This shaft carries the rotor and propeller of a small hanging drone motor. From its lower end upward, a hand-fitted propeller grips the first 2.1 mm, a rotor hub with a 1.5 mm bore sits from 2.1 to 3.6 mm, and two 1.5 x 4 x 1.2 mm ball bearings span 4.1 to 10.5 mm, with inner rings 2.3 mm across; a 0.2 mm washer and a 0.3 mm E-clip for a 1.2 mm groove go on top, and nothing may stand above 12.5 mm. It passes 3.0 mN m and 0.44 N of upward thrust at 35,000 rpm, takes up to 46 N when a propeller is pushed on or pulled off, and sees damp air; we use 200,000 a year.

One piece has to locate everything along the axis. A header forms the 11.8 mm blank with its collar and knurl, which wastes less steel than turning the collar from thicker bar. Stainless 420 resists damp and hardens, so the running surfaces can be ground to 1.495 mm, a sliding fit in the bearings.

The 2.3 mm collar fills the 0.5 mm between hub and lower bearing. It stops the hub as it is pressed on, and in flight it passes the thrust to the inner ring only. Below it a 1.55 mm straight knurl bites into the 1.5 mm hub bore and carries the torque.

The lower end stays plain, so propellers can go on and off without wearing a profile. The clip's groove starts just above the washer and is 0.4 mm wide for a 0.3 mm clip. Its shoulder has π/4 × (1.495² − 1.2²) = 0.62 mm². The clip is open on one side and covers at most about 70% of that, 0.44 mm², so 46 N spread evenly gives at least 105 MPa, still little for hardened steel. Both ends are chamfered for fitting.

CAD program (FreeCAD, mm):

```python
"""Shaft, with its lower end at z = 6.6: take 6.6 off any z here to get the height above that end."""

import FreeCAD as App
import Part
from FreeCAD import Vector

LEAD_IN = 0.3
PAD_Z = 17.1
TUBE_Z = 10.7
CAP_Z = 9.4
CAP_T = 0.8
CAP_TOP = CAP_Z + CAP_T
CAP_HUB_Z = 8.7
SHAFT_D, SHAFT_PLAY, SHAFT_Z, SHAFT_TOP, SHAFT_CHAMFER = 1.5, 0.005, 6.6, 18.4, 0.1
KNURL_D, COLLAR_D = 1.55, 2.3  # a straight knurl drives the rotor hub; the collar stops its press and bears on the lower bearing
WASHER_T = 0.2
GROOVE_D = 1.2
GROOVE_W = 0.4


def turned(profile):
    """A body of revolution about the z axis, from corners of radius and height."""
    points = [Vector(r, 0, z) for r, z in profile]
    face = Part.Face(Part.makePolygon(points + points[:1]))
    return face.revolve(Vector(0, 0, 0), Vector(0, 0, 1), 360)


def make_shaft():
    r = (SHAFT_D - SHAFT_PLAY) / 2
    groove_z = PAD_Z + WASHER_T
    return turned([
        (0, SHAFT_Z),
        (r - SHAFT_CHAMFER, SHAFT_Z),
        (r, SHAFT_Z + LEAD_IN),
        (r, CAP_HUB_Z),
        (KNURL_D / 2, CAP_HUB_Z),
        (KNURL_D / 2, CAP_TOP),
        (COLLAR_D / 2, CAP_TOP),
        (COLLAR_D / 2, TUBE_Z),
        (r, TUBE_Z),
        (r, groove_z),
        (GROOVE_D / 2, groove_z),
        (GROOVE_D / 2, groove_z + GROOVE_W),
        (r, groove_z + GROOVE_W),
        (r, SHAFT_TOP - LEAD_IN),
        (r - SHAFT_CHAMFER, SHAFT_TOP),
        (0, SHAFT_TOP),
    ])


result = make_shaft()
Part.show(result)
```
